- Last wheel of a small gearbox; drives a sweeping brush under a floor robot.
- Datum: the upper face of the gear's 4 mm wide tooth zone, on the upright axis; + is downward.
- Driven by a 12-tooth pinion, module 0.7, 20°, profile shift +0.35, at 20.3 mm centres. The reduction in this mesh is 46:12.
- Upper bearing: plain bore of 5.15 mm in the nylon case, −11.7 to −5.2.
- Lower bearing: plain bore in the cover, +4.15 to +15.8, narrowing from 7.23 to 7.03 mm.
- Brush: hexagonal socket 5.65 mm across flats. Its hub begins at +17.6 and its socket ends at +23.2.
- The user changes the brush from below.
- 0.05 N m at 170 rpm, 0.15 N m when hair jams it.
- Dust and damp at the lower end. 60,000 a year.

Torque is low: 0.15 N m at a 16.1 mm pitch radius is 9 N on the teeth. Plastic is therefore enough for gear and shaft together, and one acetal moulding saves a steel shaft and a pressed joint. Acetal also slides well on nylon; how fast the glass fibres in the case and cover wear it needs a test.

The gear has 46 teeth, 4 mm wide, with a recess that thins its web to 2 mm. Above it a hub ends 0.15 mm from the case, followed by a 5 mm journal. Below, a 7 mm shaft tapers with the cover's bore. It ends in a shoulder at 17.6, where the brush seats, and a hexagon of 5.5 mm.

A 2.6 mm core runs in from the top, so the shaft has no thick middle to sink. A pilot hole 8 mm deep from the lower end takes one small screw for the brush. The overall length is 34 mm.

The model, in FreeCAD:

```python
"""Side brush gear. Gear and shaft in one; the origin on the gear's upper face, +z downward."""

import math
import FreeCAD as App
import Part
from FreeCAD import Vector

DRAFT = 0.5
WALL = 2.0
SMALL = dict(pilot=1.75)  # ST2.2 to ISO 7049


def polar(reach, angle, z=0):
    return Vector(reach * math.cos(math.radians(angle)), reach * math.sin(math.radians(angle)), z)


FLOOR = 14
MODULE = 0.7
GEAR_Z = 46
SHIFT = 0.35
BACKLASH = 0.14
FACE = 4
LEVELS = (4.6, 9.2, 13.8)  # upper faces of the wheels, down from the motor's face
BRUSH_CASE_Z, BRUSH_HEX, BRUSH_SHAFT_D, BRUSH_HUB_Z = 44.6, 5.5, 7, 7.6


def hexagon(across, z):
    return Part.makePolygon([polar(across / math.sqrt(3), 60 * k, z) for k in (0, 1, 2, 3, 4, 5, 0)])


def gear(teeth, shift):
    """A face with involute teeth, 20 degrees; tooth 0 stands on +x."""
    pitch, pressure = MODULE * teeth / 2, math.radians(20)
    base, tip, root = pitch * math.cos(pressure), pitch + MODULE * (0.95 + shift), pitch - MODULE * (1.25 - shift)
    thick = MODULE * (math.pi / 2 + 2 * shift * math.tan(pressure)) - BACKLASH / 2

    def involute(r):
        a = math.acos(min(base / r, 1))
        return math.tan(a) - a

    def at(r, side, k):
        half = math.degrees(thick / 2 / pitch + involute(pitch) - involute(r))
        return polar(r, k * 360 / teeth + side * half)

    middle = (root + tip) / 2
    edges = []
    for k in range(teeth):
        edges += [
            Part.Arc(at(root, -1, k), at(middle, -1, k), at(tip, -1, k)).toShape(),
            Part.LineSegment(at(tip, -1, k), at(tip, 1, k)).toShape(),
            Part.Arc(at(tip, 1, k), at(middle, 1, k), at(root, 1, k)).toShape(),
            Part.LineSegment(at(root, 1, k), at(root, -1, (k + 1) % teeth)).toShape(),
        ]
    return Part.Face(Part.Wire(edges))


def cone(r, start, end, lean=DRAFT):
    """A round prism from start to end along z; the side leans in on the way."""
    length = abs(end - start)
    return Part.makeCone(r, r - length * math.tan(math.radians(lean)), length,
                         Vector(0, 0, start), Vector(0, 0, math.copysign(1, end - start)))


OUTPUT_SEAT = LEVELS[1] - 0.6

shoulder, end = BRUSH_CASE_Z - FLOOR + 0.8 - LEVELS[2], BRUSH_CASE_Z - BRUSH_HUB_Z - LEVELS[2]

wheel = gear(GEAR_Z, -SHIFT).extrude(Vector(0, 0, FACE))
wheel = wheel.cut(cone(13, FACE, WALL).cut(cone(4.6, FACE, WALL, -DRAFT)))

hex_start = shoulder - 0.5
hex_end_across = BRUSH_HEX - 2 * (end - hex_start) * math.tan(math.radians(DRAFT))
wheel = wheel.multiFuse([
    cone(3.4, 0, OUTPUT_SEAT + 0.15 - LEVELS[2]),
    cone(2.5, OUTPUT_SEAT + 0.5 - LEVELS[2], 3 - LEVELS[2]),
    cone(BRUSH_SHAFT_D / 2, FACE, shoulder),
    Part.makeLoft([hexagon(BRUSH_HEX, hex_start), hexagon(hex_end_across, end)], True, True),
]).removeSplitter()

wheel = wheel.cut(cone(1.3, 3 - LEVELS[2], end - 10))
wheel = wheel.cut(cone(SMALL["pilot"] / 2 + 0.03, end, end - 8))

result = wheel
Part.show(result)
```
